A servo motor sticks out of the open end of a robot's shoulder drum, and this cover keeps spatter and dust off it. Taking the drum's axis and end face as datum, the face reaches from 172 to 199 mm diameter and has six M5 threads on a 186 mm circle, the first at 30° from horizontal; inside, the motor's body reaches 78 mm radius up to 3 mm out, a power plug 67 mm radius between 8 and 24 mm out, the brake is 96 mm across up to 45 mm out, and the encoder is 56 mm across and ends at 69 mm, with a small plug to 35 mm radius. The cover carries no load but gets knocked, and the yearly need is 1,500.

The motor narrows toward its end, so a cone covers it with less bulk than a cylinder. The inside falls from 170 mm across at the drum to 82 mm at the tip. It is 73 mm deep, which leaves 4 mm beyond the encoder. The tightest place is the power plug's outer corner, with about 3 mm to the wall.

A round, open cone with a flat rim is a natural shape for spinning. At 1,500 a year one former costs much less than a set of deep-drawing dies. Soft 1050 aluminium flows well over the former, and 2 mm of it resists knocks. The bends are rounded, 10 mm inside at the tip and 5 mm at the rim.

The rim reaches 198 mm diameter, just inside the drum's edge, and has six 5.5 mm holes. The cap is tumbled and painted.

The part in build123d (millimetres):

```python
"""Shoulder cap."""

import math
from collections import namedtuple
from build123d import *

Side = namedtuple("Side", "plane out")
Cut = namedtuple("Cut", "kind name side spots d depth above core point", defaults=(0, 0, 0, 0, 140))
ACROSS = {"X": Plane.YZ, "Y": Plane.XZ, "Z": Plane.XY}
CLEAR = {3: 3.4, 4: 4.5, 5: 5.5, 6: 6.6, 8: 9, 10: 11, 12: 13.5, 14: 15, 16: 18}


def across(axis, level):
    return ACROSS[axis].offset(-level if axis == "Y" else level)


def side(way, level):
    """The face that looks along way ("+X" ... "-Z") at that coordinate."""
    return Side(across(way[1], level), Vector(*[int(way[0] + "1") * (a == way[1]) for a in "XYZ"]))


def spot(face, at=(0, 0), rise=0):
    """A plane on a spot of a face, with z outward."""
    return Plane(face.plane.from_local_coords(at) + face.out * rise, face.plane.x_dir, face.out)


def ring(pcd, count, start=0, centre=(0, 0)):
    angles = [math.radians(start + 360 * k / count) for k in range(count)]
    return [(centre[0] + pcd / 2 * math.cos(a), centre[1] + pcd / 2 * math.sin(a)) for a in angles]


LEAD_IN = 0.5
SHOULDER_CAP_SCREWS = ring(186, 6, 30)
CAP_T = 2
SHOULDER_CAP = [(0, 73), (82, 73, 10), (170, 0, 5), (198, 0)]  # inside of the spun cap


def corners(points):
    """For each corner of an outline: where its round begins, its middle and where it ends; a sharp corner is one point."""
    out = []
    for before, here, after in zip([points[-1], *points], points, [*points[1:], points[0]]):
        p, radius = Vector(*here[:2]), here[2] if len(here) > 2 else 0
        if not radius:
            out.append([p])
            continue
        a, b = (Vector(*before[:2]) - p).normalized(), (Vector(*after[:2]) - p).normalized()
        half = math.radians(a.get_angle(b)) / 2
        out.append([p + a * (radius / math.tan(half)), p + (a + b).normalized() * (radius / math.sin(half) - radius),
                    p + b * (radius / math.tan(half))])
    return out


def outline(points, plane=Plane.XY):
    rounds, edges = corners(points), []
    for here, after in zip(rounds, [*rounds[1:], rounds[0]]):
        if len(here) == 3:
            edges.append(Edge.make_three_point_arc(*here))
        if (after[0] - here[-1]).length > 1e-6:
            edges.append(Edge.make_line(here[-1], after[0]))
    return plane * Face(Wire(edges))


def inset(points, by):
    """The outline moved inward."""
    flat = [Vector(*p[:2]) for p in points]
    hand = math.copysign(1, sum(a.cross(b).Z for a, b in zip(flat, [*flat[1:], flat[0]])))
    out = []
    for before, here, after, given in zip([flat[-1], *flat], flat, [*flat[1:], flat[0]], points):
        a, b = (here - before).normalized(), (after - here).normalized()
        p = here + Vector(-a.Y - b.Y, a.X + b.X) * (hand * by / (1 + a.dot(b)))
        radius = given[2] if len(given) > 2 else 0
        out.append((p.X, p.Y, radius and max(radius - by * math.copysign(1, hand * a.cross(b).Z), 1)))
    return out


def turn(profile, plane=Plane.XY, mode=Mode.ADD):
    """Revolves a closed round profile about the plane's z."""
    section = outline([(p[0] / 2, *p[1:]) for p in profile], Plane(plane.origin, plane.x_dir, -plane.y_dir))
    revolve(section, Axis(plane.origin, plane.z_dir), mode=mode)


def drilled_depth(cut):
    """How deep the drill's full diameter goes under a tap or reamer."""
    return cut.depth + {"tap": 2 * (cut.d - cut.core), "ream": 0.5}.get(cut.kind, 0)


def cutter(cut):
    """What one hole, bore or seat takes away, with its mouth at z = 0."""
    d, top, floor = cut.d, cut.above + 0.01, -cut.depth
    point = lambda size: [(size, -drilled_depth(cut)), (0,
            -drilled_depth(cut) - (size <= 30) * size / 2 * math.tan(math.radians(90 - cut.point / 2)))]
    with BuildPart() as tool:
        turn({"bore": [(0, top), (d, top), (d, floor), (0, floor)],
              "groove": [(cut.core, top), (d, top), (d, floor), (cut.core, floor)],
              "spotface": [(0, top), (d, top), (d, floor), (0, floor)],
              "seat": [(0, top), (d + 2 * (LEAD_IN + top), top), (d, -LEAD_IN), (d, floor), (0, floor)],
              "spigot": [(cut.core - 2 * (LEAD_IN + top), top), (d, top), (d, floor), (cut.core, floor), (cut.core, -LEAD_IN)],
              "drill": [(0, top), (d, top), *point(d)],
              "countersink": [(0, top), (cut.core + 2 * top, top), (d, (d - cut.core) / 2), *point(d)],
              "ream": [(0, top), (d, top), (d, floor), (d - 0.2, floor), *point(d - 0.2)],
              "tap": [(0, top), (d, top), (d, floor), (cut.core, floor), *point(cut.core)]}[cut.kind])
    return tool.part


def machine(*cuts):
    """Cuts faces, pockets, bores and holes."""
    tools = []
    for cut in cuts:
        if cut.kind in ("face", "pocket"):
            floor = Pos(cut.side.out * -cut.depth) * outline(cut.spots, cut.side.plane)
            tools.append(Solid.extrude(floor, cut.side.out * (cut.depth + cut.above + 0.01)))
        else:
            tool = cutter(cut).solid()
            tools += [spot(cut.side, at) * tool for at in cut.spots]
    if tools:
        add(tools, mode=Mode.SUBTRACT, clean=False)


def pierce(spots, d, start, end, axis="Z"):
    """Plain holes between two levels."""
    machine(Cut("bore", "holes", side("+" + axis, end), spots, d, end - start))


inside = SHOULDER_CAP
screws = SHOULDER_CAP_SCREWS
hole = CLEAR[5]

closed = [(0, -10), *[(d / 2, *rest) for d, *rest in inside], (inside[-1][0] / 2, -10)]
outside = [(2 * r, z, radius) for r, z, radius in inset(closed, -CAP_T)[2:-2]]
with BuildPart() as cap:
    turn([*inside, (inside[-1][0], CAP_T), *outside[::-1], (0, inside[0][1] + CAP_T)])
    pierce(screws, hole, 0, CAP_T)

result = cap.part
```
